The electronics of an underwater vehicle sit in a dry tube closed by a plug at each end. Design the tube; 60 a year.

- Length 296 mm, outside diameter 152.4 mm. Two frames clamp it 78 and 278 mm from its fore end.
- Both plugs are alike. From the shoulder that bears on the tube's end, they measure 145.5 mm across for 11 mm, then 143.9 mm to a depth of 30 mm.
- Each plug carries two 3 mm O-rings in grooves of 139.2 mm root, between 15 and 27 mm deep. They must reach their seat unscratched.
- Three M3 screws hold each plug, 6 mm from the end, at 90°, 225° and 315°. Every hole must accept a countersunk head.
- A 141.5 mm disc inside steadies the electronics.
- Sea pressure: 3.07 MPa outside. Salt water, and frequent opening.

Drawn 6 inch tube in 6061-T6 with a 4.75 mm wall already has the right outside and a 142.9 mm bore, which passes the 141.5 mm disc. Only the mouths need machining.

Each mouth has two steps. The outer 12 mm is bored to 145.6 mm. A ring on its groove measures 139.2 + 6 = 145.2 mm, so on a centred plug it passes the screw holes without touching them. A short cone then squeezes it into the 144 mm sealing bore, which runs to 32 mm. There the ring has 2.4 mm of room for its 3 mm: 20% squeeze. But the inner ring reaches the screw holes before the sealing bore guides the plug, and a plug held 0.2 mm off centre lets it touch them. Sharp inner edges would nick it there, so they are rounded by 0.3 mm before anodising.

The wall at the seal is 4.2 mm, and the hoop stress 3.07 × 76.2 / 4.2 = 56 MPa, far under yield at about 275 MPa. Pressure from outside can also buckle a tube. A long one with the full 4.75 mm wall, 147.65 mm across its middle, would buckle at 2 × 69,000 / (1 − 0.33²) × (4.75 / 147.65)³ = 5.2 MPa, 1.7 times the sea's pressure; this one is short, and its plugs keep the ends round, so it stands more. The screws only keep the plugs in on deck; at depth the sea does it.

Hard anodising protects the sealing bores from salt and from repeated opening.

The part in CadQuery (millimetres):

```python
"""Hull tube."""

import math
import cadquery as cq

CLEAR = {2: 2.4, 2.5: 2.9, 3: 3.4, 4: 4.5, 5: 5.5}  # clearance holes
KEY_ANGLES = (225, 315)
HULL_D = 152.4
HULL_BORE = 142.9
HULL_Y = (-178, 118)
MOUTH_D = 145.6
MOUTH_L = 12
SEAL_D = 144
SEAL_L = 32
HULL_SCREW_AT, HULL_SCREW_R, HULL_SCREW_ANGLES = 6, 75.9, (90, *KEY_ANGLES)  # unevenly spaced, so that each end fits one way only
HULL_SCREW_EDGE = 0.3  # rounds the screw holes' inner edges, which the inner O-ring can touch on its way in
DOWN_UP = (-1, 1)


def polar(radius, angle):
    return radius * math.cos(math.radians(angle)), radius * math.sin(math.radians(angle))


HULL_L = HULL_Y[1] - HULL_Y[0]
HULL_MOUTH = [(MOUTH_D / 2 + 0.5, 0), (MOUTH_D / 2, -1.5), (MOUTH_D / 2, -MOUTH_L), (SEAL_D / 2, -MOUTH_L - 1.5), (SEAL_D / 2, -SEAL_L), (HULL_BORE / 2, -SEAL_L - 1.5)]


def tube_profile(d, length, mouth):
    """A tube about z = 0 with the same mouth at both ends."""
    end = [(d / 2, length / 2), *((r, z + length / 2) for r, z in mouth)]
    return [*end, *((r, -z) for r, z in reversed(end))]


HULL_COUNTERSINK = 6.7 + 2 * (HULL_D / 2 - HULL_SCREW_R)

tube = cq.Workplane("XZ").polyline(tube_profile(HULL_D, HULL_L, HULL_MOUTH)).close().revolve(360, (0, 0), (0, 1))

for a in HULL_SCREW_ANGLES:
    plane = cq.Plane(origin=(*polar(HULL_D / 2, a), 0), xDir=(0, 0, 1), normal=(*polar(1, a), 0))
    tube = (
        tube.copyWorkplane(cq.Workplane(plane))
        .pushPoints([(sz * (HULL_L / 2 - HULL_SCREW_AT), 0) for sz in DOWN_UP])
        .cskHole(CLEAR[3], HULL_COUNTERSINK, 90, depth=8)
    )

# where the screw holes meet the tube's mouths
tube = (
    tube.edges()
    .filter(lambda e: e.geomType() == "BSPLINE" and math.hypot(e.startPoint().x, e.startPoint().y) < HULL_SCREW_R)
    .fillet(HULL_SCREW_EDGE)
)

result = tube
```
